The cover closes a robot vacuum's dirt bin and carries the handle that lifts it. Datum: robot centre, x right, y forward, z from the floor.

- Bin rim: z 66.6, x ±64.4, y -52.8 to 29.2. A foam seal on it, squeezed to 1.4 mm, pushes up with 10 N.
- Opening around the cover: x ±70.6, y -53.5 to 30.0. Robot lid above: z 74.8.
- Left hinge: two bin lugs 5.7 mm wide at y 10 and -34, axis x -67.2, z 64.2, pins 2 x 12. Opens 180 degrees.
- Right side: a bin ledge faces down at z 56, its face at x 66.0, y -12 to 4.
- Handle: pivots at y -24, z 72.3 on 2 x 12 pins from x ±31; outer faces x ±38. Folded, its crown lies at y 11 to 18. It also folds back flat, over the bin's rear edge.
- The full bin weighs 0.4 kg; its gaskets grip with up to 10 N.
- 100,000 a year.

One ABS moulding does four jobs: lid, hinge half, catch and handle mount.

- Plate: 140.4 x 82.3 x 2 mm, underside at z 68, which sets the seal's squeeze.
- Hinge: four eyes 3 mm wide leave 6 mm for each lug. Their 1.97 mm holes grip the pins.
- Catch: a finger about 1.3 mm thick hangs 12 mm down to a barb that hooks 0.8 mm under the ledge. Snapping in strains it by 1.5 x 1.3 x 0.8 / 12² = 1.1%. The barb's flat top does not slip under load, and a flared tab lets a fingertip free it.
- A slot above the barb lets the mould form it from above. A rib 3.5 mm high bridges the slot.
- Handle: two lugs end at z 74.4, under the lid. A dish 28 mm wide and 7 deep lets a finger under the crown.

The weak spot is the thin plate: it bows between hinge and catch, so the seal's tightness there must be tested. Without ribs it would be too limp: the seal's front and rear runs push with 6 N, which would bow a flat plate by 5 x 6 x 133³ / (384 x 2200 x 55) = 1.5 mm, and the 2 mm foam is squeezed by only 0.6 mm. The dish stiffens just the middle. So the plate has two ribs underneath, 1.2 mm thick and 5 mm high, from x -46 to 46 just inside the seal's front and rear runs; over that length they raise the plate's 55 mm⁴ to 207, which cuts the bow to 1.5 x (0.04 + 0.96 x 55 / 207) = 0.4 mm, where 0.04 is the share of the plain ends. The rear one stays 1 mm above the filter's frame, which ends at z 62 there. On top, a rear rib would prop up the folded-back handle and keep the robot's lid from shutting.

CAD program (CadQuery, mm):

```python
"""Bin cover. Hinged at the left. At the right the seal presses the barb of its catch up against the bin's pad; a fingertip pulls the flared tab outward, and lifts."""

import math
import cadquery as cq

SIDES = (1, -1)  # right, left
WALL = 2.2
THIN = 1.8
DRAFT = 0.6
LEAD = 0.3
PIN_TIGHT = 1.97
TAB = 1.2
BODY_R = 155
BELLY_Z = 10
FLOOR_Z = BELLY_Z + WALL
DECK_Z = 70
CEILING_Z = 68
MOUTH_Y0 = 23
FRONT_SLOPE = 10
BACK_SLOPE = 5
SEAL_GAP = 1.4
SEAL_W = 3
BIN_X = 63
BIN_BACK_Y = -48
BIN_SIDE_SLOPE = 1.5
BAY_X = 70.6
BIN_TOP, COVER_X = CEILING_Z - SEAL_GAP, BAY_X - 0.4
COVER_HINGES_Y = (10, -34)
COVER_HINGE_R = 2.4
COVER_KNUCKLE_W = 3
CLASP_Y = -4
CLASP_W = 16
CLASP_Z = 56
CLASP_PAD = 1.6
CLASP_BARB = 0.8
CLASP_TAB_Z = 45.5
CLASP_FLARE = 2.3
HANDLE_Y, HANDLE_Z, HANDLE_R0, HANDLE_R1, HANDLE_T = -24, 72.3, 31, 38, 4.2
DISH_Y, DISH_D, DISH_DEPTH = 3, 28, 7  # a fingertip gets under the handle
COVER_RIB_X, COVER_RIB_W, COVER_RIB_H = 46, 1.2, 5  # ribs underneath; they end short of the cheeks beside the filter


def tan(degrees):
    return math.tan(math.radians(degrees))


def hood_back(z):
    return MOUTH_Y0 - 2 + (z - FLOOR_Z) * tan(FRONT_SLOPE)


def bin_front(z):
    return hood_back(z) - SEAL_GAP


def bin_back(z):
    return BIN_BACK_Y - (z - FLOOR_Z) * tan(BACK_SLOPE)


def bin_side(z):
    return BIN_X + (z - FLOOR_Z) * tan(BIN_SIDE_SLOPE)


def hanging(length, width, height, y=0, draft=DRAFT):
    """A bar under the ceiling; the draft narrows it on the way down."""
    return cq.Workplane("YX", origin=(0, y, CEILING_Z)).rect(width, length).extrude(height, taper=draft)


def finger(profile, width, draft):
    """A snap finger or knuckle of a profile (x, z) that hangs from the ceiling; its sides are drafted."""
    blank = hanging(2 * BODY_R, width, CEILING_Z - CLASP_TAB_Z, draft=draft)
    return profile.extrude(width, both=True).intersect(blank)


def dish(grow):
    floor_z = DECK_Z - DISH_DEPTH - grow
    return (
        cq.Workplane("XZ", origin=(0, DISH_Y, 0))
        .polyline([(0, DECK_Z), (DISH_D / 2 + grow, DECK_Z), (DISH_D / 2 - 4 + grow / 2, floor_z), (0, floor_z)])
        .close()
        .revolve(360, (0, 0, 0), (0, 1, 0))
    )


CLASP_X = bin_side(BIN_TOP) + CLASP_PAD + 0.1
COVER_AXIS_Z = BIN_TOP - COVER_HINGE_R
COVER_AXIS_X = -(COVER_X + bin_side(2 * COVER_AXIS_Z - CEILING_Z)) / 2  # folded right back, the cover's edge meets the bin's wall
HANDLE_PIN_L = 12

hook = [(0.1, CEILING_Z), (0, CLASP_Z), (-0.1 - CLASP_BARB, CLASP_Z), (-0.1 - CLASP_BARB, CLASP_Z - 0.5), (0.2, CLASP_Z - 2.6), (CLASP_FLARE, CLASP_TAB_Z),
        (CLASP_FLARE + TAB + 0.1, CLASP_TAB_Z), (TAB + 0.2, CLASP_Z - 2.6), (TAB + 0.2, CEILING_Z)]

back, front = bin_back(CEILING_Z), bin_front(CEILING_Z)
cover = (
    cq.Workplane("XY", origin=(0, (back + front) / 2, CEILING_Z))
    .rect(2 * COVER_X, front - back)
    .extrude(DECK_Z - CEILING_Z)
    .edges("|Z")
    .fillet(3)
)

inset = SEAL_W + LEAD + COVER_RIB_W / 2  # the ribs stand just inside the seal's front and rear runs
for y in (bin_back(BIN_TOP) + inset, bin_front(BIN_TOP) - inset):
    cover = cover.union(hanging(2 * COVER_RIB_X, COVER_RIB_W, COVER_RIB_H, y))

cover = cover.union(dish(THIN)).cut(dish(0))

clasp = cq.Workplane("XZ").polyline([(CLASP_X + x, z) for x, z in hook]).close()
cover = cover.union(finger(clasp, CLASP_W, 1).translate((0, CLASP_Y, 0)))
slot = (
    cq.Workplane("XY", origin=(CLASP_X - 0.65, CLASP_Y, CEILING_Z))
    .rect(1.5, CLASP_W + 2 * LEAD)
    .extrude(DECK_Z - CEILING_Z)
)
# bridge over the hook's root
bridge = (
    cq.Workplane("XY", origin=(CLASP_X + 1.2, CLASP_Y, DECK_Z))
    .rect(2.2, 2 * CLASP_W - 4)
    .extrude(3.5, taper=DRAFT)
)
cover = cover.cut(slot).union(bridge)

x, r = COVER_AXIS_X, COVER_HINGE_R
eye = (
    cq.Workplane("XZ")
    .moveTo(x - r, COVER_AXIS_Z)
    .threePointArc((x, COVER_AXIS_Z - r), (x + r, COVER_AXIS_Z))
    .lineTo(x + r + 0.1, CEILING_Z)
    .lineTo(x - r - 0.1, CEILING_Z)
    .close()
    .moveTo(x, COVER_AXIS_Z)
    .circle(PIN_TIGHT / 2)
)
knuckle = finger(eye, COVER_KNUCKLE_W, DRAFT)
for at in COVER_HINGES_Y:
    for s in SIDES:
        cover = cover.union(knuckle.translate((0, at + s * (HANDLE_PIN_L - COVER_KNUCKLE_W) / 2, 0)))

lug = (
    cq.Workplane("YZ", origin=(HANDLE_R1 + LEAD, 0, 0))
    .moveTo(HANDLE_Y - HANDLE_T / 2, DECK_Z)
    .lineTo(HANDLE_Y - HANDLE_T / 2, HANDLE_Z)
    .threePointArc((HANDLE_Y, HANDLE_Z + HANDLE_T / 2), (HANDLE_Y + HANDLE_T / 2, HANDLE_Z))
    .lineTo(HANDLE_Y + HANDLE_T / 2, DECK_Z)
    .close()
    .moveTo(HANDLE_Y, HANDLE_Z)
    .circle(PIN_TIGHT / 2)
    .extrude(HANDLE_R0 + HANDLE_PIN_L - 0.4 - HANDLE_R1 - LEAD)
)
cover = cover.union(lug).union(lug.mirror("YZ"))

result = cover
```
